We need the springy front guard of a driverless vehicle that moves at up to 79 m/min among people. Touched anywhere, it must spread and turn two upright posts by up to 5 degrees, which stops the drive. It must then go on yielding while the vehicle brakes, over about 300 mm, and spring back.

Datum: the line between the posts' axes. The posts' outer faces are 658 mm apart. Each takes four M6 screws at 39 and 11 mm above and below the guard's mid-height, which is 98 mm over the floor, under a clamp strip 37 mm wide. The hard parts behind the guard reach 285 mm ahead of the datum. The guard should trip at well under 100 N. It runs close to the floor, indoors, and gets scuffed. 300 vehicles a year.

Hard parts reach 285 mm ahead of the posts and the guard must yield by 300 mm, so its inner face has to stand at least 585 mm ahead. A half round of 329 mm inner radius on straight legs puts it at 589 mm. Its width matches the posts' outer faces, and a push from the front spreads both legs, one from the side the far leg.

Polypropylene bends far and springs back. A strip 8 mm thick, bent locally to a 150 mm radius, strains by 4 x (1/150 - 1/333) = 1.5 %. The strip is cut from sheet and bowed hot over a form, so it has no tension at rest. At 300 a year that needs only a simple form, and no mould for a hoop 674 mm wide.

It is 100 mm high, from 48 to 148 mm above the floor. Each end has four 6.6 mm holes, 18.5 mm from the edge, in the middle of the clamp strip.

The model, in CadQuery:

```python
"""Bumper band.

The origin is at the band's mid-height, midway between its legs and 529.5 mm behind the line between the posts' axes; -x is forward.
"""

import cadquery as cq

BAND_Z, BAND_T, BAND_R, BAND_CENTRE, BAND_END = (48, 148), 8, 329, -790, -511
CLAMP_W = 37
CLAMP_SCREW_Z = (-39, -11, 11, 39)
BUMPER_POST = 20
BUMPER_PIVOT = (BAND_END - CLAMP_W / 2, BAND_R - BUMPER_POST / 2)

outer = BAND_R + BAND_T
band = (
    cq.Workplane("XY")
    .moveTo(BAND_END, outer)
    .lineTo(BAND_CENTRE, outer)
    .threePointArc((BAND_CENTRE - outer, 0), (BAND_CENTRE, -outer))
    .lineTo(BAND_END, -outer)
    .lineTo(BAND_END, -BAND_R)
    .lineTo(BAND_CENTRE, -BAND_R)
    .threePointArc((BAND_CENTRE - BAND_R, 0), (BAND_CENTRE, BAND_R))
    .lineTo(BAND_END, BAND_R)
    .close()
    .extrude((BAND_Z[1] - BAND_Z[0]) / 2, both=True)
)
screw_holes = (
    cq.Workplane("XZ")
    .pushPoints([(BUMPER_PIVOT[0], z) for z in CLAMP_SCREW_Z])
    .circle(6.6 / 2)
    .extrude(outer + 1, both=True)
)

result = band.cut(screw_holes)
```
